- An upright between the two chords of a welded truss that carries trailer frames for robot welding.
- Lower chord: 100 mm square tube; its top face is the datum, height 0.
- Upper chord: 80 mm square tube with 8 mm corner radii; its underside is at 275 mm, centred over the lower one.
- Posts stand every 630 mm. Diagonals meet the chords between them, their centres 139 mm from each post's.
- Load: up to 5 kN along the post, from 1.5 t of work and truss on two trusses and two supports.
- Indoors, painted with the truss; weld spatter.
- 1,040 a year.

The load is small: 5 kN on a 60 × 60 × 4 mm tube of 855 mm² is under 6 MPa. What sets the size is the joint. The upper chord's flat face is 80 − 2 × 8 = 64 mm wide, so a 60 mm tube stands wholly on the flat and can be welded all round without bridging the corner radii.

S235 is ample and welds easily. The post is a plain length of 275 mm, sawn square at both ends, with no holes or notches. With more than a thousand a year, a stop on the saw sets the length, and the truss stays straight because every post is alike. The diagonals stand clear to each side, which leaves the welder room to reach all four faces.

CAD program (FreeCAD, mm):

```python
"""Truss post. It lies along X with its middle at the origin; in the truss it stands upright, its lower end on the lower chord's top face.

The two chord heights are those of the tubes' centres above the floor.
"""

import math
import FreeCAD as App
import Part
from FreeCAD import Vector

LOW_CHORD = 100
LOW_CHORD_Z = 880
TOP_CHORD = 80
TOP_CHORD_Z = 1245
TRUSS_POST = 60
TUBE_T = 4


def rounded_rectangle(width, height, radius):
    """Closed wire in the YZ plane, centred on the origin."""
    y = width / 2 - radius
    z = height / 2 - radius
    corners = [(y, z, 0), (-y, z, 90), (-y, -z, 180), (y, -z, 270)]
    arcs = []
    for cy, cz, angle in corners:
        points = []
        for a in (angle, angle + 45, angle + 90):
            a = math.radians(a)
            points.append(Vector(0, cy + radius * math.cos(a), cz + radius * math.sin(a)))
        arcs.append(points)
    edges = []
    for i, points in enumerate(arcs):
        edges.append(Part.Arc(*points).toShape())
        edges.append(Part.LineSegment(points[2], arcs[(i + 1) % 4][0]).toShape())
    return Part.Wire(edges)


def tube_section(width, height, wall):
    """Hollow section to EN 10219, across X."""
    outer = rounded_rectangle(width, height, 2 * wall)
    inner = rounded_rectangle(width - 2 * wall, height - 2 * wall, wall)
    return Part.makeFace([outer, inner], "Part::FaceMakerBullseye")


TRUSS_GAP = TOP_CHORD_Z - LOW_CHORD_Z - (TOP_CHORD + LOW_CHORD) / 2
width = TRUSS_POST
height = TRUSS_POST
wall = TUBE_T
length = TRUSS_GAP

section = tube_section(width, height, wall).translated(Vector(-length / 2, 0, 0))
tube = section.extrude(Vector(length, 0, 0))

result = tube
Part.show(result)
```
